- Intermediate shaft of a two-stage belt drive, with a pulley on each end outside its bearings.
- Datum: a point on the axis, z along it.
- Bearings, 12 mm bore, 8 mm wide: z -20 to -12 and 0 to 8.
- Large pulley: 10 mm bore, web against the shaft at z = -26, boss out to -43.
- Small pulley: 10 mm bore, from z = 12 to 44, belt centred at 23.
- Both pulleys have keyways for 3 × 3 × 16 keys, centred at z = -34.5 and 35.
- Torque 4.5 N m, both ways. The small pulley's belt pulls with about 650 N; the large one's with far less.
- Up to about 340 rpm, indoors.
- Yearly need: 150.

Both pulleys overhang, so the shaft steps down outward from the middle, and each part goes on from its own end: the pulleys slide, the bearings are pressed. A 15 mm collar, z = -12 to 0, spaces the bearings. The 12 mm seats run on to z = -26 and 12, where their shoulders stop the pulleys. The ends are 10 mm, out to z = ±44.

The weak place is the step beside the small pulley. The belt acts 11 mm outside it: 650 × 11 = 7.2 N m on 98 mm³ is 73 MPa. The torque adds 4500 / 196 = 23 MPa of shear, which makes √(73² + 3 × 23²) = 83 MPa. The bending reverses at each turn, and a corner of 0.2 mm radius raises the stress about 2.3 times, to 190 MPa. C45 bears some 250 MPa in reversed bending, so it holds. The model draws this corner sharp: it must be turned with a radius of 0.2 mm, which clears the 0.3 mm chamfer in the pulley's bore.

The keyseats are 1.8 mm deep and 16.2 mm long, both on the same side, so one clamping mills them. The small pulley's starts at z = 27, outside the belt's middle, where bending has fallen off. The shaft is turned from both ends, its bearing seats are ground to k6 (the model draws them at their nominal 12 mm), and it is blackened.

The model, in OpenSCAD:

```openscad
// Layshaft.

$fn = 96;

LEAD_IN = 0.5;
CRANK_BELT_Z = 23;
MOTOR_BELT_Z = -24;
BEARING_6001 = [12, 28, 8];  // bore, outside diameter, width
LAY_HUB_SEATS = [-20, 0];
LAY_PULLEY_WIDTH = 14;
LAY_PULLEY_WEB = 5;
LAY_PULLEY_BORE = 10;
LAY_PULLEY_KEY = 3;
LAY_PINION_WIDTH = 22;
LAY_PINION_WEB = 22;
KEYWAY_DEPTH = 1.8;  // DIN 6885: depth in the shaft
KEYSEAT_L = 16.2;
LAY_KEY_Z = [-34.5, 35];
LAY_COLLAR = 15;
LAY_END = 44;

// Where a pulley's web meets its shaft's shoulder.
function web_z(width, web, belt_z) = belt_z + sign(belt_z) * (width / 2 - web);

// The lead-in from a land of diameter d down to its neighbour.
function lead_in(d, other) = min(LEAD_IN, max(d - other, 0) / 5);

// A shaft from [diameter, from z, to z] lands, with a lead-in at each step.
module steps(lands) {
    last = len(lands) - 1;
    rotate_extrude()
        polygon([
            [0, lands[0][1]],
            for (k = [0 : last])
                let (
                    d = lands[k][0],
                    start = lands[k][1],
                    end = lands[k][2],
                    rise = lead_in(d, k > 0 ? lands[k - 1][0] : 0),
                    fall = lead_in(d, k < last ? lands[k + 1][0] : 0)
                )
                each concat(
                    rise > 0 ? [[d / 2 - rise, start], [d / 2, start + rise]] : [[d / 2, start]],
                    fall > 0 ? [[d / 2, end - fall], [d / 2 - fall, end]] : [[d / 2, end]]
                ),
            [0, lands[last][2]]
        ]);
}

// DIN 6885, on the +x side of a shaft.
module keyseat(key, d, z) {
    translate([d / 2 - KEYWAY_DEPTH, 0, z])
        rotate([90, 0, 90])
            linear_extrude(d)
                hull()
                    for (side = [-1, 1])
                        translate([0, side * (KEYSEAT_L - key) / 2])
                            circle(d = key);
}

journal = BEARING_6001[0];
width = BEARING_6001[2];
far = LAY_HUB_SEATS[0];
near = LAY_HUB_SEATS[1];
d = LAY_PULLEY_BORE;
left = web_z(LAY_PULLEY_WIDTH, LAY_PULLEY_WEB, MOTOR_BELT_Z);
right = web_z(LAY_PINION_WIDTH, LAY_PINION_WEB, CRANK_BELT_Z);

difference() {
    steps([
        [d, -LAY_END, left],
        [journal, left, far + width],
        [LAY_COLLAR, far + width, near],
        [journal, near, right],
        [d, right, LAY_END]
    ]);
    for (z = LAY_KEY_Z)
        keyseat(LAY_PULLEY_KEY, d, z);
}
```
